At the low end of a draining table, this rail closes the frame under the tray and lets the drain tube through. Measured from its middle, it meets two side rails of 40 mm square tube, centred 400 mm to either side and cut at 45°, and rests on 40 mm square legs at the same centres; the drain tube, 25.4 mm outside, passes upright through the middle, and the tray's floor must lie flat on the rail's top face. Allow for 1,000 N at mid span and daily hosing that must not get inside the frame, and plan for 150 a year.

The rail is 304 square tube, 40 x 40 x 2 mm, so that its faces run flush into the side rails. It is sawn at 45° at both ends, 840 mm over the tips. The mitres close the corner without caps.

A 25.5 mm hole is drilled through both walls, 0.1 mm over the drain tube, which is welded to each of them. A bead standing on the top face would lift the tray, so the upper hole is countersunk to 28 mm and the weld lies in it.

The hole makes the middle the weakest place. There 1,000 N gives 1,000 x 800 / 4 = 200 N·m, and the remaining section modulus is 1.67 cm³. The stress is 120 MPa, against a yield of about 210 MPa. A 30 mm tube would have only 1 mm of its top face left on each side of the countersink.

CAD program (CadQuery, mm):

```python
"""Drain rail. The top end rail at the low end, with the hole for the spout."""

import cadquery as cq

FRAME_W = 840
TUBE, TUBE_R = 40, 3
TUBE_WALL = 2
SPOUT_HOLE, SPOUT_SEAM_D = 25.5, 28  # in the rail; the upper weld lies in a countersink, under the tray


def tube(length, w=TUBE, h=TUBE, wall=TUBE_WALL, r=TUBE_R, mitred=False):
    """A length of hollow section about the plane's origin; mitres are short on the +y side."""
    bore = cq.Workplane("XY").box(length, w - 2 * wall, h - 2 * wall).edges("|X").fillet(r - wall)
    part = cq.Workplane("XY").box(length, w, h).edges("|X").fillet(r).cut(bore)
    if mitred:
        mitres = (
            cq.Workplane("XY")
            .polyline([
                (-length / 2, -w / 2),
                (length / 2, -w / 2),
                (length / 2 - w, w / 2),
                (-length / 2 + w, w / 2),
            ])
            .close()
            .extrude(h, both=True)
        )
        part = part.intersect(mitres)
    return part


def make_top_end_rail():
    return tube(FRAME_W, mitred=True)


rail = (
    make_top_end_rail()
    .faces(">Z")
    .workplane(origin=(0, 0, TUBE / 2))
    .cskHole(SPOUT_HOLE, SPOUT_SEAM_D, 90)
)

result = rail
```
